This wall closes the fork end of a driverless forklift's battery box and ties its two frame plates together. x runs from the truck's middle, z from the ground, y forward from the ballast's front face.

- Frame plates: inner faces at x = ±382. Floor plate: top at z = 50. The box's lid lies at z = 890 to 893, and its front edge must be covered.
- Room in depth: y = 0 to 50, where the mast's foot swings.
- Two tilt cylinders pass through at x = ±322, z = 411. They are 60 in diameter, with ports reaching 40 above the axis, and are fitted from the front. Their front pins are secured from outside the frame, with hardware reaching back to y = 25.
- Hoses and leads pass at |x| = 290 to 353, z = 780 to 828, and mustn't chafe.
- Side force from the mast when cornering: 4 kN, at z = 930.
- 200 a year.

The wall is a flat plate that fills the gap between the frame plates, so laser-cut S355 welded along its edges is enough. It measures 764 x 865 mm and is 20 mm thick. Strength doesn't set that thickness: 4 kN acting 880 mm above the floor plate bends it in its own plane with about 2 MPa, even between the notches. The top edge at z = 915 stands 22 above the lid and covers its front edge.

Each tilt cylinder gets a notch from x = 284 out to the plate's edge, 96 high. That leaves 8 mm beside the barrel and 8 above its ports. Running the notch out to the frame also leaves the space that the pin's hardware needs within the wall's thickness.

Higher up, a 92 x 76 window on each side takes the hoses and leads. Its corners have a 15 mm radius, so a rubber edge trim can follow them.

The model, in build123d:

```python
"""Front wall, drawn lying flat: y is the height above the ground, and z runs back from the front face, which stands 32 in front of the ballast."""

from build123d import *

FLOOR_Z = 25
FLOOR_T = 25
BASE_Z = FLOOR_Z + FLOOR_T
FRAME_X = 382
WALL_T = 20
WALL_Z = 915
TILT_X = 322
TILT_Z = 411
MAST_WINDOW = (316, 812, 92, 76)
WINDOW_R = 15
CUT = Mode.SUBTRACT


def outline(points, mode=Mode.ADD):
    """A polygon in the open sketch; a third number rounds that corner."""
    face = Face(Wire.make_polygon([p[:2] for p in points]))
    for p in points:
        if len(p) == 3:
            face = face.fillet_2d(p[2], [face.vertices().sort_by_distance((*p[:2], 0))[0]])
    add(face if face.normal_at().Z > 0 else -face, mode=mode)


def window(x0, x1, y0, y1, r=0, mode=CUT):
    outline([(x, y, r) if r else (x, y) for x, y in ((x0, y0), (x1, y0), (x1, y1), (x0, y1))], mode)


with BuildPart() as p:
    with BuildSketch():
        window(-FRAME_X, FRAME_X, BASE_Z, WALL_Z, mode=Mode.ADD)
        x, z, w, h = MAST_WINDOW
        for s in (1, -1):
            window(s * (TILT_X - 38), s * (FRAME_X + 20), TILT_Z - 48, TILT_Z + 48, 12)
            window(s * x - w / 2, s * x + w / 2, z - h / 2, z + h / 2, WINDOW_R)  # hoses and leads pass beside the battery
    extrude(amount=WALL_T)

result = p.part
```
